A casement operator's gears need a cover that also carries the crank shaft and main pivot. Datum: sill face, middle of the frame face; x along the sill, to the left as seen from indoors, y outdoors, h up.
- Base plate: 131.8 wide at the frame face, reaching 32.6 indoors; inner face at h 6.2; 7.45 mm holes at x ±54.3, y −9.5, with recesses 14.5 wide, 2 deep in its sill face. The two must stay joined for life.
- Shaft, 8.92 mm: axis through x 40.5, y −8, h 13, rising 30° indoors. From that point, a 2 mm thrust plate, 17.7 wide, bears 13.5 mm indoors with 1,800 N and mustn't turn; thread radius 8.5; a bush foot of radius 8.95 lies 6.5 to 12 mm outdoors.
- Pivot sleeve at x 17.1, y −8: 10 mm end at h 21.7, 6.4 mm bore, to be held down at h 7.2.
- Under the cover, gears and arms reach h 22. Arms leave outdoors.
- Trim cover snaps in at both sides, y −13 to −7.
- Room: 150 wide, 45 indoors, 40 high.
- Condensation. 200,000 a year.

I cast this in zinc, because thin walls, posts and ribs come in one shot and zinc posts can be swaged cold. The roof is 2 mm thick. The rim round the base is 1.4 mm, with a ledge inside it.

Two hollow posts have shoulders at the base's inner face. Their stems pass through its holes and are swaged to 12.4 mm heads, 1.5 mm high, inside the 2 mm recesses. A third post, 6 mm thick, goes through the pivot sleeve and is swaged too; a boss round its foot takes the sleeve's end in a press fit.

The shaft's tube slopes, so I run it down into the roof with drafted sides. The outside then draws without a side core, and only the 9 mm bore is drilled and reamed. It gives the shaft 10 mm of bearing. Two ribs beside the thrust plate keep it from turning, and a low cradle carries the bush's foot. Notches 1.5 mm deep in the rim take the cover. The housing is painted, since condensation would corrode bare zinc.

The model, in CadQuery:

```python
"""Housing, drawn with its sill face up: z = 33.6 - h."""

import cadquery as cq
from math import asin, atan2, copysign, cos, degrees, radians, sin, tan

DRAFT, WALL = 1.5, 2.0
PRESS = 0.04  # the bearing's ends over their recesses
MODULE = 1.5
SUN_TEETH = 20
WORM_D, SLOPE = 14.0, 30
WORM_X, SUN_Y = 40.5, -8.0
LEAD_ANGLE = degrees(asin(MODULE / WORM_D))
HELIX = SLOPE - LEAD_ANGLE
SUN_R = MODULE * SUN_TEETH / 2 / cos(radians(HELIX))
SUN_X = WORM_X - WORM_D / 2 - SUN_R
MID = 20.6  # middle of the sun gear
FACE, SILL = MID + 6.8, MID + 13  # the base's inner and outer face
ROOF = MID - 9.5  # inside of the housing
SHAFT_END = -34.3
SHOULDER = -11.5
BORE_D = 9.0
TUBE_D = 14.0
TUBE_END = -23.5
BUSH_T = 2.0
CUP_END = 12.0
CREST_R = WORM_D / 2 + MODULE
WORM_ROOM, BUSH_SEAT = CREST_R + 0.5, SHOULDER - BUSH_T
WORM_AXIS = cq.Plane(origin=(WORM_X, SUN_Y, MID), xDir=(1, 0, 0), normal=(0, cos(radians(SLOPE)), sin(radians(SLOPE))))
HALF_W, DEPTH = 67.8, 34.5
SIDE, CORNER, CORNER_R = (65.4, -13.5), (60.0, -29.3), 14.0
RIM = 1.4
LEDGE = 1.2
BEVEL_Y, BEVEL = (-29.7, -20.0), 16
LAND = SILL - (BEVEL_Y[1] - BEVEL_Y[0]) * tan(radians(BEVEL))
NOTCH_Y, NOTCH_H = (-13.0, -7.0), 1.5
RIB = 2.5
CRADLE_W, CRADLE_Y, BRACE_X = 5.0, (-4.0, 5.5), WORM_ROOM + 1.4
POSTS = [(-54.3, -9.5), (54.3, -9.5)]
POST_HOLE = 4.0
HEAD_D = 12.4
HEAD_H = 1.5
RECESS_H = 2.0
POST_D, STEM_D, STEM_HOLE = 9.0, 7.0, 7.45
SPIGOT_D = 10.0
SPIGOT_Z = MID - 8.7
BOSS_R, BOSS_TOP = 7.6, SPIGOT_Z + 2.7
CENTRE_D = 6.0
SWAGE_D = 8.5
SWAGE_H = 1.4
SWAGE_Z = FACE - 1


def rounded(corners):
    """A sketch through corners (x, y) or (x, y, radius)."""
    points = [c[:2] for c in corners]
    face = cq.Sketch().polygon(points + points[:1])
    for x, y, *r in corners:
        if any(r):
            face = face.reset().vertices(cq.selectors.NearestToPointSelector((x, y, 0))).fillet(r[0])
    return face.reset()


def patch(x, width, ys, r):
    """A rectangle with round corners about x, between two values of y."""
    return rounded([(x - width / 2, ys[0], r), (x + width / 2, ys[0], r), (x + width / 2, ys[1], r), (x - width / 2, ys[1], r)])


def turned(corners):
    """A solid of revolution about z through corners (r, z) or (r, z, radius)."""
    return cq.Workplane("XZ").placeSketch(rounded(corners)).revolve(360, (0, 0, 0), (0, 1, 0))


def drafted(face, z0, z1, angle=DRAFT):
    """The face laid at z0 and drawn to z1, narrowing as it goes."""
    return cq.Workplane("XY", origin=(0, 0, z0)).placeSketch(face).extrude(z1 - z0, taper=angle)


def across(corners):
    """A prism along x through corners (y, z)."""
    return cq.Workplane("YZ", origin=(-100, 0, 0)).polyline(corners).close().extrude(200)


def above(z):
    """All that lies above a height."""
    return cq.Workplane("XY", origin=(0, 0, z)).box(200, 200, 100, centered=(True, True, False))


def plan(inset=0.0):
    """The housing's outline at its rim, moved in by inset; it runs on behind the frame face."""
    side = cq.Edge.makeThreePointArc(cq.Vector(HALF_W, 0, 0), cq.Vector(*SIDE, 0), cq.Vector(*CORNER, 0))
    centre, r = side.arcCenter(), side.radius()
    behind = atan2(-centre.y, HALF_W - centre.x) + radians(6)
    x, y = centre.x + r * cos(behind), centre.y + r * sin(behind)
    outline = (
        cq.Workplane("XY")
        .moveTo(x, y)
        .lineTo(-x, y)
        .threePointArc((-SIDE[0], SIDE[1]), (-CORNER[0], CORNER[1]))
        .threePointArc((0, -DEPTH), CORNER)
        .threePointArc(SIDE, (x, y))
        .close()
        .val()
    )
    face = cq.Face.makeFromWires(outline)
    outline = face.fillet2D(CORNER_R, [v for v in face.Vertices() if v.Y < 0]).outerWire()
    if inset:
        outline = outline.offset2D(-inset, "intersection")[0]
    return cq.Sketch().face(outline)


def over_sill():
    """All that lies above the sill face."""
    return across([(60, SILL), (BEVEL_Y[1], SILL), (BEVEL_Y[0], LAND), (-60, LAND), (-60, SILL + 30), (60, SILL + 30)])


def trough(r, start, end, up, reach=16):
    """A channel along the worm's axis with its round side up (1) or down (-1), and drafted walls."""
    x, y, flare = r * cos(radians(DRAFT)), -up * r * sin(radians(DRAFT)), reach * tan(radians(DRAFT))
    return (
        cq.Workplane(WORM_AXIS)
        .workplane(offset=start)
        .moveTo(-x, y)
        .threePointArc((0, -up * r), (x, y))
        .lineTo(x + flare, y + up * reach)
        .lineTo(-x - flare, y + up * reach)
        .close()
        .extrude(end - start)
    )


def behind_frame():
    """All that lies behind the housing's open side."""
    lean = tan(radians(DRAFT))
    return across([(-10 * lean, SILL + 10), (40 * lean, SILL - 40), (60, SILL - 40), (60, SILL + 10)])


def notches():
    """Notches in the rim, into which the trim cover snaps."""
    return across([(NOTCH_Y[0], SILL), (NOTCH_Y[0] + 1, SILL - NOTCH_H), (NOTCH_Y[1] - 1, SILL - NOTCH_H), (NOTCH_Y[1], SILL)])


def housing_outside():
    # The housing as a solid block, with the sloping hump and tube over the worm
    hump = (
        trough(WORM_ROOM + WALL, BUSH_SEAT - WALL, 2, -1)
        .union(trough(TUBE_D / 2, TUBE_END, BUSH_SEAT, -1))
        .cut(above(ROOF))
    )
    block = drafted(plan(), SILL, ROOF - WALL).faces("<Z").edges("not >Y").fillet(3)
    return block.union(hump).cut(behind_frame())


def cradle():
    # The housing's half of the tip bush's seat, tied to the end post; the thread passes over it as the worm goes in
    return (
        drafted(patch(WORM_X, CRADLE_W, CRADLE_Y, 1), ROOF, MID - 1)
        .union(drafted(patch(WORM_X + BRACE_X / 2, BRACE_X, (-RIB, 0), 0), ROOF, MID - 1))
        .union(drafted(patch(WORM_X + BRACE_X, RIB, (POSTS[1][1] - 3, 0), 1), ROOF, MID - 1))
        .cut(trough(WORM_ROOM, BUSH_SEAT, 2 * CUP_END, -1))
    )


def end_post(swaged):
    """A hollow post; as cast, its stem stands up straight and loose in the base's hole, which it fills when it is swaged."""
    seat, hole, stem = SILL - RECESS_H, POST_HOLE / 2, STEM_D / 2
    head = [(STEM_HOLE / 2, FACE), (STEM_HOLE / 2 - (seat - FACE) * tan(radians(DRAFT)), seat), (HEAD_D / 2, seat), (HEAD_D / 2, seat + 0.6, 0.5),
            (stem, seat + HEAD_H, 3), (hole, seat + HEAD_H, 0.6)]
    straight = [(stem + 0.1, FACE), (stem - 0.15, seat + 6), (hole + 0.1, seat + 6)]
    return turned([(POST_D / 2 + 1.5, ROOF - 1), (POST_D / 2 + 1.5, ROOF), (POST_D / 2 + 0.25, ROOF, 0.8), (POST_D / 2, FACE),
                   *(head if swaged else straight), (hole - 0.25, MID + 1, 0.8), (0, MID + 1), (0, ROOF - 1)])


def post_core():
    """The core under an end post."""
    r, z0, z1 = POST_D / 2 - WALL, ROOF - WALL, MID - 1
    return turned([(0, z0), (r, z0), (r - (z1 - z0) * tan(radians(2)), z1, 1), (0, z1)])


def centre_post(swaged):
    # The boss that takes the bearing's small end, and the post through the bearing
    r, recess = CENTRE_D / 2, (SPIGOT_D - PRESS) / 2
    head = [(SWAGE_D / 2, SWAGE_Z), (SWAGE_D / 2, SWAGE_Z + SWAGE_H, 1), (0, SWAGE_Z + SWAGE_H)]
    straight = [(r - 0.25, SWAGE_Z + 3.1), (0, SWAGE_Z + 3.1)]
    return turned([(0, ROOF), (BOSS_R + 0.7, ROOF), (BOSS_R + 0.1, ROOF + 0.6, 1), (BOSS_R, BOSS_TOP), (recess, BOSS_TOP, 0.4),
                   (recess - 0.02, SPIGOT_Z, 0.3), (r, SPIGOT_Z, 0.3), (r - 0.2, SWAGE_Z), *(head if swaged else straight)])


swaged = True
bored = True

room = (
    drafted(plan(RIM + LEDGE), FACE, ROOF)
    .faces("<Z").edges("not >Y").fillet(1)
    .union(drafted(plan(RIM), SILL, FACE))
    .union(trough(WORM_ROOM, BUSH_SEAT, 2, -1, reach=8))
)
# Inner end of the worm's tube, and two ribs that keep the bushing from turning; the outer one braces its post
room = room.cut(trough(TUBE_D / 2, TUBE_END - 4, BUSH_SEAT, 1))
for s, end, top in ((-1, -16, MID - 3), (1, POSTS[1][1] - 1, FACE - 1)):
    room = room.cut(drafted(patch(WORM_X + s * BRACE_X, RIB + 0.1, (-DEPTH, end), 1), ROOF - 1, top))
# End posts, and the ribs that tie all three posts to the walls
for x, y in POSTS:
    room = room.cut(end_post(swaged).translate((x, y, 0)))
    room = room.cut(drafted(patch(x + copysign(9, x), 12, (y - RIB / 2, y + RIB / 2), 0), ROOF - 1, FACE))
room = room.cut(drafted(patch(SUN_X, RIB, (-DEPTH, SUN_Y - SPIGOT_D / 2 - 1), 0), ROOF - 1, BOSS_TOP - 0.5))

housing = housing_outside().cut(room).cut(over_sill()).cut(notches()).union(cradle())
# The end posts' stems, and the cores under them
for x, y in POSTS:
    housing = housing.union(end_post(swaged).intersect(above(FACE)).translate((x, y, 0)))
    housing = housing.cut(post_core().translate((x, y, 0)))
housing = housing.union(centre_post(swaged).translate((SUN_X, SUN_Y, 0)))
if bored:
    housing = housing.cut(cq.Workplane(WORM_AXIS).workplane(offset=SHOULDER).circle(BORE_D / 2).extrude(SHAFT_END - SHOULDER))

result = housing
```
